At the right end of a strapping table's welded steel frame, a crosspiece ties two legs together and holds the edge of the machine's deck and a guide-roller bracket. Measured from midway between the legs, on the screw line, the legs' faces stand at ±245 mm, M4 screws for the deck at ±130 mm, and those for the bracket at −57 and 7 mm; deck and bracket lie against the crosspiece's inner face, and the frame may be 0.7 mm out of place. A wall sheet in the same inner plane starts 11 mm above the line and must be joined on, while 12 mm band runs upward at −25 mm, 5.5 mm outside that plane. Each deck screw brings up to 125 N downward. The room is dry, and 1,500 are needed a year.

The job is a short beam with a flat inner face, so I take S235 flat bar, 45 × 3 mm, sawn to 490 mm and welded between the legs. The 3 mm thickness leaves 2.5 mm to the running band.

The screw line lies 14 mm above the lower edge. That leaves 31 mm above it, so the wall sheet laps the bar by 20 mm, enough for spot welds.

The weakest section is at a deck screw, 115 mm from the leg. With the hole taken out, the bending stress is 125 × 115 / 903 = 16 MPa, far below the steel's 235 MPa.

The four holes are drilled 5.5 mm for M4 screws. That gives 0.75 mm each way and takes up the frame's 0.7 mm. The bar is powder coated with the frame.

CAD program (FreeCAD, mm):

```python
"""Right bar.

The origin is midway between the legs, on the lower edge of the inner face, 14 mm below the screw line; y points up and z outward, to the band.
"""

import FreeCAD as App
import Part
from FreeCAD import Vector


def about(size, middle=0):
    return middle - size / 2, middle + size / 2


DEPTH = 580
LEG = 45
BODY_Z = 505
RAIL_H = 45
RAIL_T = 3
SPAN_Y = DEPTH - 2 * LEG
SCREW_Z = 519
DECK_SCREW_Y = 130
STRAP_Y = -25
BRACKET_SCREW = 32
WALL_SCREWS = [(y, 0) for y in (*about(2 * DECK_SCREW_Y), *about(2 * BRACKET_SCREW, STRAP_Y))]

bar = Part.makeBox(SPAN_Y, RAIL_H, RAIL_T, Vector(-SPAN_Y / 2, 0, 0))
holes = [
    Part.makeCylinder(5.5 / 2, RAIL_T + 2, Vector(x, SCREW_Z - BODY_Z + y, -1))
    for x, y in WALL_SCREWS
]
result = bar.cut(holes)
Part.show(result)
```
